Behind a motor's rear coil ends lie three loose phase leads, 2.6 mm thick, and they must never reach the spinning rotor. We need a barrier between the two, 20,000 a year. It can sit on the fixed bearing tube, which is turned to 55 mm for 8.5 mm from its front end, up to a shoulder. Around the tube the coil ends leave a bore of 81 mm and finish 7.8 mm behind the tube's front end. The rotor turns just ahead of the tube, up to 1.5 mm from it. The air there may reach 120 °C, and the part touches live insulated wire, so it must not feed a flame.

The gap to close is a ring between the 55 mm tube and the 81 mm bore of the coil ends. A flange of 79 mm leaves 1 mm all round, too little for a 2.6 mm lead, and still goes in past the winding.

A short sleeve holds it on the tube. It is 7.5 mm long with a wall of about 1.5 mm, and its bore has 0.1 mm of play for adhesive. The flange is at the rear end, against the shoulder, so it lies level with the end of the coils and well back from the rotor.

Flame-retardant PBT with 30% glass insulates and keeps its shape at 120 °C. It is moulded with the parting line at the flange. Sleeve and bore taper slightly to leave the mould, and both walls are about 1.5 mm, so they cool evenly.

The part in build123d (millimetres):

```python
"""Lead guard. A sleeve that sits on the bearing tube, and a flange that fills the bore of the end turns.

z = 0 is the sleeve's front end, 1 mm behind the tube's front end; +z points to the rear.
"""

import math
from build123d import *

DIE_DRAFT = 1
GLUE_PLAY = 0.1
GUARD_D = 79
GUARD_SEAT = 55
GUARD_T = 1.5
GUARD_L = 7.5


def tan(angle):
    return math.tan(math.radians(angle))


def half_section(*points):
    """A half section through (radius, z), to revolve about z."""
    with BuildSketch(Plane.XZ) as half:
        Polygon(*points, align=None)
    return half.sketch


bore, lean = (GUARD_SEAT + GLUE_PLAY) / 2, GUARD_L * tan(DIE_DRAFT)
with BuildPart() as guard:
    revolve(half_section((bore + lean / 2, 0), (bore + GUARD_T, 0), (bore + GUARD_T + lean, GUARD_L - GUARD_T), (GUARD_D / 2, GUARD_L - GUARD_T),
                         (GUARD_D / 2, GUARD_L), (bore, GUARD_L)), Axis.Z)

result = guard.part
```
